This shield closes a servomotor's rear, carrying the sliding bearing, resolver and cable sockets; from its front face, z = 0, a ring's 85.93 mm rim enters 2.2 mm, a 35 x 11 mm bearing starts at z = 2.5 with a 200 N wave spring in 1.5 mm behind it, the resolver's 36.83 mm flange seats at z = 16.5 under three clamps with M3 screws 21.5 mm from the axis, and the shaft ends at z = 37. Two sockets stand 45 mm above the axis at z = 19, 14 mm to each side, with M2.5 screws on a 19.8 mm square; M4 screws on a 100 mm circle hold the shield, 4 mm pins at (-40, -25) and (25, -40) clock it, and a cover with a 73.9 mm spigot and M3 screws on 81 mm shuts it. The bearing brings 185 N, power and sensor leads pass separately, and 600 are needed yearly.

The part is turned from square 6061-T6 bar, from both ends, and then milled. Bearing and resolver must share one axis, so the 27 mm hole between their seats is bored right through in the same clamping as the bearing's seat, and the part is trued by that hole once it is turned round.

The front recess is 86 mm across. The bearing's seat is 35.01 mm, so the outer ring slides, and its floor at z = 15 leaves the spring its 1.5 mm. A groove in the seat takes an O-ring that keeps the bearing from creeping round. A 1.5 mm wall parts the spring from the resolver's seat, 36.85 mm across.

From z = 22 to the end at z = 37 the shield opens into a wiring room 74 mm across. Two windows, 14 mm wide, lead there from the winding, one for power and one for sensors. Three blind pockets of the same shape take out weight.

The flat top carries the sockets over 15 mm lead holes. The M4 screws' heads are sunk 9 mm into the corners, outside the cover, and an M4 thread in the room's floor takes the earth lug.

The model, in CadQuery:

```python
"""Rear shield. Floating bearing's seat, resolver seat, wiring room and the receptacles' pad."""

import math
import cadquery as cq

FRAME = 90
HALF = FRAME / 2
FRONT_SHIELD_L, RING_L, STACK_L, REAR_SHIELD_L = 23, 13, 80, 37
STACK_AT = FRONT_SHIELD_L + RING_L
STACK_END = STACK_AT + STACK_L
REAR_SHIELD_AT = STACK_END + RING_L
REAR_CORNER_D = 116
LEAD = 0.5  # lead-in chamfers
TIE_X = -40
TIE_Y = 25
DOWEL_HOLE_D, DOWEL_HOLE_DEPTH = 4.3, 4  # in the shields
RIM_D = 86
RIM_SEAT_DEPTH = 2.5
REAR_BEARING = (15, 35, 11, 21.4, 5.95)  # 6202
REAR_SEAT_D = REAR_BEARING[1] + 0.01  # the outer ring slides
WAVE_GAP = 1.5
SEAT_GROOVE_D = 37.4
SEAT_GROOVE_W = 2
SEAT_GROOVE_AT = 7
REAR_SEAT_FLOOR = RIM_SEAT_DEPTH + REAR_BEARING[2] + WAVE_GAP
WALL_HOLE_D, RESOLVER_FLOOR, RESOLVER_SEAT_D = 27, 16.5, 36.85
DECK, ROOM_D = 22, 74
WINDOW_R, WINDOW_W, WINDOW_ARC, WINDOW_FLOOR = 29.5, 14, 26, 6
POWER_ANGLE, SIGNAL_ANGLE = 120, 60  # the two windows
BLIND_ANGLES = (0, 240, 300)
SHIELD_SCREW_PCD = 100
SHIELD_SCREW_HOLE_D = 4.5
SHIELD_BORE_D, SHIELD_BORE_DEPTH = 8, 9
EARTH_AT = (-30, 0)
EARTH_D = 4
TAPPED = {2.5: (2.05, 5.7, 6.4), 3: (2.5, 6.4, 7.3), 4: (3.3, 8.3, 9.5), 6: (5, 16, 20)}
DRILL_POINT = 118
COVER_PCD = 81
COVER_SCREW_D = 3
CLAMP_R = 21.5
CLAMP_ANGLES = (30, 150, 270)
RECEPTACLE_X, RECEPTACLE_AT = 14, 148
BASE_PITCH = 19.8
BASE_SCREW_D = 2.5
LEAD_HOLE_D = 15
LEAD_HOLE_DEPTH = 16.5


def turned(point, angle):
    """A point of the XY plane, turned about the origin."""
    c, s = math.cos(math.radians(angle)), math.sin(math.radians(angle))
    return (point[0] * c - point[1] * s, point[0] * s + point[1] * c)


def circle_of(radius, count, start=0):
    return [turned((radius, 0), start + 360 * k / count) for k in range(count)]


def revolved(points):
    """The solid turned about Z from (diameter, z) points."""
    section = cq.Workplane("XZ").polyline([(d / 2, z) for d, z in points]).close()
    return section.revolve(360, (0, 0, 0), (0, 1, 0))


def blind_hole(d, depth, tap_drill=None, drilled=None):
    """The room of a drilled, or drilled and tapped, hole that goes down from z = 0."""
    core, floor = tap_drill or d, drilled or depth
    step = [(core, -depth), (core, -floor)] if tap_drill else []
    point = core / 2 / math.tan(math.radians(DRILL_POINT / 2))
    return revolved([(0, 0), (d, 0), (d, -depth), *step, (0, -floor - point)])


def tapped_hole(d):
    tap_drill, depth, drilled = TAPPED[d]
    return blind_hole(d, depth, tap_drill, drilled)


def placed(hole, plane, points):
    """Copies of a hole's room at points of a workplane."""
    return plane.pushPoints(points).eachpoint(lambda loc: hole.val().moved(loc), True)


QUARTERS = (0, 90, 180, 270)
DOWELS = [turned((-TIE_X, TIE_Y), a) for a in QUARTERS[2:]]  # a quarter turn apart: rings and shields fit the stack one way only
SHIELD_SCREWS = circle_of(SHIELD_SCREW_PCD / 2, 4, 45)
COVER_SCREWS = circle_of(COVER_PCD / 2, 4, 45)
CLAMPS = [turned((CLAMP_R, 0), a) for a in CLAMP_ANGLES]
BASE_SCREWS = [turned((BASE_PITCH / 2, BASE_PITCH / 2), a) for a in QUARTERS]


def arc_slot(radius, width, arc, angle, floor=0):
    """The outline of a round-ended pocket along a circle."""
    start, end = angle - arc / 2, angle + arc / 2
    inner, outer = radius - width / 2, radius + width / 2
    return (
        cq.Workplane("XY", origin=(0, 0, floor))
        .moveTo(*turned((outer, 0), start))
        .threePointArc(turned((outer, 0), angle), turned((outer, 0), end))
        .threePointArc(turned((radius, width / 2), end), turned((inner, 0), end))
        .threePointArc(turned((inner, 0), angle), turned((inner, 0), start))
        .threePointArc(turned((radius, -width / 2), start), turned((outer, 0), start))
        .close()
    )


REAR_SHIELD_BORE = [(RIM_D + 0.6, 0), (RIM_D, 0.3), (RIM_D, RIM_SEAT_DEPTH), (REAR_SEAT_D + 2 * LEAD, RIM_SEAT_DEPTH), (REAR_SEAT_D, RIM_SEAT_DEPTH + LEAD), (REAR_SEAT_D, REAR_SEAT_FLOOR), (WALL_HOLE_D, REAR_SEAT_FLOOR)]
REAR_SHIELD_ROOM = [(ROOM_D + 1, REAR_SHIELD_L), (ROOM_D, REAR_SHIELD_L - 1), (ROOM_D, DECK), (RESOLVER_SEAT_D + 2 * LEAD, DECK), (RESOLVER_SEAT_D, DECK - LEAD), (RESOLVER_SEAT_D, RESOLVER_FLOOR), (WALL_HOLE_D, RESOLVER_FLOOR)]


def band(inner_d, outer_d, z, width):
    """A ring or the room of a groove."""
    return revolved([(inner_d, z), (outer_d, z), (outer_d, z + width), (inner_d, z + width)])


bottom = cq.Workplane("XY")
deck = cq.Workplane("XY", origin=(0, 0, DECK))
top = cq.Workplane("XY", origin=(0, 0, REAR_SHIELD_L))
pads = [cq.Workplane(cq.Plane((x, HALF, RECEPTACLE_AT - REAR_SHIELD_AT), (1, 0, 0), (0, 1, 0))) for x in (-RECEPTACLE_X, RECEPTACLE_X)]

part = revolved([(REAR_CORNER_D, REAR_SHIELD_L), (REAR_CORNER_D, 0), *REAR_SHIELD_BORE, *REAR_SHIELD_ROOM[::-1]])
part = part.cut(band(WALL_HOLE_D, SEAT_GROOVE_D, SEAT_GROOVE_AT, SEAT_GROOVE_W))
part = part.intersect(cq.Workplane("XY").box(FRAME, FRAME, REAR_SHIELD_L, centered=(True, True, False)))

for a in (POWER_ANGLE, SIGNAL_ANGLE):
    part = part.cut(arc_slot(WINDOW_R, WINDOW_W, WINDOW_ARC, a).extrude(DECK))
for a in BLIND_ANGLES:
    part = part.cut(arc_slot(WINDOW_R, WINDOW_W, WINDOW_ARC, a, WINDOW_FLOOR).extrude(DECK))

part = (
    part.copyWorkplane(top)
    .pushPoints(SHIELD_SCREWS)
    .cboreHole(SHIELD_SCREW_HOLE_D, SHIELD_BORE_D, SHIELD_BORE_DEPTH)
)
part = part.cut(placed(tapped_hole(COVER_SCREW_D), top, COVER_SCREWS))
part = part.cut(placed(tapped_hole(COVER_SCREW_D), deck, CLAMPS))
part = part.cut(placed(tapped_hole(EARTH_D), deck, [EARTH_AT]))
dowel_hole = blind_hole(DOWEL_HOLE_D, DOWEL_HOLE_DEPTH).rotate((0, 0, 0), (1, 0, 0), 180)
part = part.cut(placed(dowel_hole, bottom, DOWELS))

for pad in pads:
    part = part.cut(pad.circle(LEAD_HOLE_D / 2).extrude(-LEAD_HOLE_DEPTH))
    part = part.cut(placed(tapped_hole(BASE_SCREW_D), pad, BASE_SCREWS))

result = part
```
